This part gives the inboard edge of a removable side deck its seat, on a vessel whose side compartment is a ballast tank.

- It is bonded to the outboard face of a 3 mm upright wall, between two bulkhead rims that leave 1,598 mm. The wall's top edge ends 0.1 mm under the deck, which lands on it when screwed down.
- The deck's underside beside the wall is about 107 mm above the hull's widest line at the aft end, 143 at 1,063 mm from aft, and 147 at the fore end, on a fair curve. Outboard it falls away by about 4 degrees.
- A sponge seal, 12 wide and 6 thick, lies between deck and part. Squeeze it to about 4 mm, never under 3.6.
- M5 deck screws come from above, square to the deck, about every 100 mm. One place, 448 mm from aft, takes an M5 eye bolt instead.
- The tank sees 0.03 bar, and all of it stands in sea water.

Annual need: 12.

A strip on edge suits this seat: its top can be cut to the deck's curve, and its flat side is the bonding face. I take 12 mm phenolic laminate, as wide as the seal, and rout the strip out of it, 11 mm high along its whole length; a laser would char so thick a laminate.

The top edge comes off the router square, while the deck falls away outboard. I therefore set the outboard edge, where the gap is smallest, at 3.9 mm under the deck. The inboard edge then has about 4.8 mm, so the 6 mm sponge is squeezed everywhere. A bevelled top would even this out, but would need a second operation along a curve.

Set at 3.6 mm, the outboard edge would miss its limit by 0.1 mm: the deck settles that much on to the wall, which would leave 3.5. The extra 0.3 mm covers this, and leaves 0.2 for scatter in the bonding. With the deck down, the gaps are about 3.8 and 4.7 mm, and the sponge is still squeezed everywhere.

There are sixteen M5 threads. Fifteen follow an even pitch of 104 mm; the one nearest the eye bolt moves to 448 mm and takes the eye. They are tapped in a jig, tilted to stand square to the deck, and pass right through the strip. So they open into the tank, and the strip alone doesn't seal them: I have every screw, and the eye bolt, set in a sealing paste that doesn't harden. It is renewed each time the deck has been off.

The model, in FreeCAD:

```python
"""Port carlin, lying on its outboard face.

X runs forward from the mast: the aft end, from which the brief measures, is at X = -1762.7.
Y is the height over the sheer, the hull's widest line. Z runs inboard, to the bonding face at Z = 12.
"""

import math
import FreeCAD as App
import Part
from FreeCAD import Vector

BOW_CAP_X, NOSE_SEAM, DECK_JOINT, TAIL_SEAM, STERN_CAP_X = 1220, 900, -150, -1780, -2510
STATIONS = [  # x, half breadth, crown above the sheer
    (STERN_CAP_X, 186, 62), (TAIL_SEAM, 277, 112), (-700, 330, 148),
    (200, 330, 146), (NOSE_SEAM, 288, 102), (BOW_CAP_X, 242, 64)]
FULLNESS = 2.4  # power of the sections' superellipse
BAND, BAND_DRAFT = 15, 3  # the nearly upright strip either side of the sheer
SKIN = 2.5
BOND = 0.1
SLOT_HALF = 80
WALL_T = 3
FRAME_T = 5
CARLIN_W = 12
CARLIN_H = 14
CARLIN_BEVEL = 4.5
EYE_X = -1315  # small eye along the slot
LANDING_T = 12
WALL_RAIL_H = 11
SEAL_GAP = 4
SEAL_LEAST = 3.6
SEAL_SPARE = 0.3  # the deck settles 0.1 on to the wall; the rest is for scatter in the bonding
HATCH_SCREWS, HATCH_CORNER = 16, 30  # along a rail, and the first one's distance from the bulkhead
THREAD_D = 5
PLATE_Y = SLOT_HALF + WALL_T
LEAN = BAND * math.tan(math.radians(BAND_DRAFT))


def spread(first, last, count):
    return [first + (last - first) * k / (count - 1) for k in range(count)]


def faired(x):
    """Half breadth and crown of the outside at x, on the fair curve through the stations."""
    weights = [math.prod((x - o[0]) / (s[0] - o[0]) for o in STATIONS if o is not s) for s in STATIONS]
    return [sum(w * s[k] for w, s in zip(weights, STATIONS)) for k in (1, 2)]


def lines(x, inset=0):
    return [v - inset * math.hypot(1, w - v) for v, w in zip(faired(x), faired(x + 1))]


def height(x, y, inset=0):
    """Height of the deck over a point."""
    half, crown = lines(x, inset)
    return BAND + (crown - BAND) * (1 - (abs(y) / (half - LEAN)) ** FULLNESS) ** (1 / FULLNESS)


def stations(x0, x1):
    return spread(x0, x1, max(5, round((x1 - x0) / 200)))


TANK_AFT = TAIL_SEAM + BOND + FRAME_T + BOND
TANK_FORE = DECK_JOINT - FRAME_T / 2 - BOND
RAIL_XS = spread(TANK_AFT + HATCH_CORNER, TANK_FORE - HATCH_CORNER, HATCH_SCREWS)
CARLIN_XS = [x for x in RAIL_XS if abs(x - EYE_X) > 50]  # the eye stands for one screw


def strip(top, bottom):
    lower, upper = Part.BSplineCurve(), Part.BSplineCurve()
    lower.interpolate(bottom)
    upper.interpolate(top)
    return Part.Face(Part.Wire([
        lower.toShape(),
        Part.LineSegment(bottom[-1], top[-1]).toShape(),
        upper.toShape(),
        Part.LineSegment(top[0], bottom[0]).toShape()]))


def wall_rail(x0, x1, y):
    """The seal's land along a wall's top edge; the deck's slope brings its outboard edge nearest."""
    edge = [Vector(x, height(x, y + BOND + CARLIN_W, SKIN + SEAL_LEAST + SEAL_SPARE), 0) for x in stations(x0, x1)]
    return strip(edge, [p - Vector(0, WALL_RAIL_H, 0) for p in edge]).extrude(Vector(0, 0, CARLIN_W))


def carlin_hole(x):
    """A thread square to the deck's slope, leaning inboard by the carlin's bevel."""
    y = PLATE_Y + CARLIN_W / 2
    z, ahead = (height(at, y, SKIN + 2 * BOND) for at in (x, x + 1))
    bevel = math.radians(CARLIN_BEVEL)
    slope = App.Rotation(Vector(0, 0, 1), math.degrees(math.atan(ahead - z)))
    along = slope.multVec(Vector(0, -math.cos(bevel), math.sin(bevel)))
    # right through into the tank: screws and eye bolt are set in sealing paste
    start = Vector(x, z, PLATE_Y + BOND + CARLIN_W - y) + along * (SEAL_GAP - 2 * BOND - 1)
    return Part.makeCylinder(THREAD_D / 2, CARLIN_H + 2 + 1, start, along)


rail = wall_rail(TANK_AFT + LANDING_T + BOND, TANK_FORE - LANDING_T - BOND, PLATE_Y)
result = rail.cut([carlin_hole(x) for x in (*CARLIN_XS, EYE_X)])
Part.show(result)
```
